- A steel rod eye swings on a spherical roller bearing, on a 30 mm pin between two fork cheeks. One of these pieces sits on each side of the bearing.
- It passes the axial clamping force, 25 kN, into the bearing's inner ring, and keeps the eye from rolling about the rod.
- Datum: the bearing's middle. The bearing's face is at 12.5 mm, where its inner ring is 38 mm across.
- The eye's face is at 20 mm. Its bore is 55 mm at the narrower side. At the other a circlip reaches to 14.5 mm, its lugs inward to a radius of 25 mm.
- The part that clamps, 36 mm across, presses from outside at 24 mm. The fork's cheek is at 26 mm.
- The eye is 84 mm across and rubs lightly as it swings.
- 600 a year; the same piece must suit both sides.

The clamping force passes through the smallest ring, 36 mm outside and 30.1 mm inside. Inside its 0.5 mm chamfers the end face has 202 mm² and sees about 123 MPa, which phosphor bronze bears. Bronze also rubs on the steel eye without seizing, so no separate washer is needed. The piece is turned in one chucking, parted off and faced to width.

It has three steps. The first, 36 mm across, touches only the inner ring and runs to 16 mm, past the circlip. The second, 53 mm, fills the eye's 55 mm bore with 1 mm to spare all round. The third is a 75 mm flange that starts at 20.3 mm, 0.3 mm off the eye's face. With one on each side, the eye can roll only about half a degree.

The back lies at 24 mm, 2 mm short of the cheek, so the clamping force can't be lost there.

CAD program (build123d, mm):

```python
"""Eye spacer."""

from build123d import *

LEAD_IN = 0.8
BALANCER_BEARING, BALANCER_SHOULDER = (30, 62, 25), 55  # the eye's sealed spherical roller bearing (bore, outside, width), and the eye's bore beside it
FORK_PIN_D = BALANCER_BEARING[0]
FORK_BORE = 36
FORK_SLOT = 52
ROD_EYE_R = 42
ROD_EYE_W = 40


def chamfered(profile, c, only_at):
    """A stepped profile, drawn anticlockwise, with its square outer corners broken: all, or those at one level."""
    points = []
    for before, point, after in zip(profile[-1:] + profile, profile, profile[1:] + profile[:1]):
        a, b = Vector(*point) - Vector(*before), Vector(*after) - Vector(*point)
        if point[0] and only_at in (None, point[1]) and a.normalized().cross(b.normalized()).Z > 0.99:
            points += [(p.X, p.Y) for p in (Vector(*point) - a.normalized() * c, Vector(*point) + b.normalized() * c)]
        else:
            points.append(point)
    return points


def stepped(outside, inside=(), c=LEAD_IN, only_at=None):
    """The profile of steps (diameter, from z, to z), each list from the bottom up; a gap between two steps is a cone."""
    bore = [(d / 2, z) for d, *ends in inside for z in ends] or [(0, outside[0][1]), (0, outside[-1][2])]
    return chamfered([(d / 2, z) for d, *ends in outside for z in ends] + bore[::-1], c, only_at)


SPACER_FLANGE, SPACER_BACK = ROD_EYE_W / 2 + 0.3, FORK_SLOT / 2 - 2  # from the bearing's middle; the flanges keep the eye from rolling
EYE_SPACER = stepped([(FORK_BORE, BALANCER_BEARING[2] / 2, 16), (BALANCER_SHOULDER - 2, 16, SPACER_FLANGE), (2 * ROD_EYE_R - 9, SPACER_FLANGE, SPACER_BACK)],
                     [(FORK_PIN_D + 0.1, BALANCER_BEARING[2] / 2, SPACER_BACK)], 0.5)
profile = EYE_SPACER

with BuildPart() as body:
    with BuildSketch(Plane.XZ):
        Polygon(*profile, align=None)
    revolve(axis=Axis.Z)

result = body.part
```
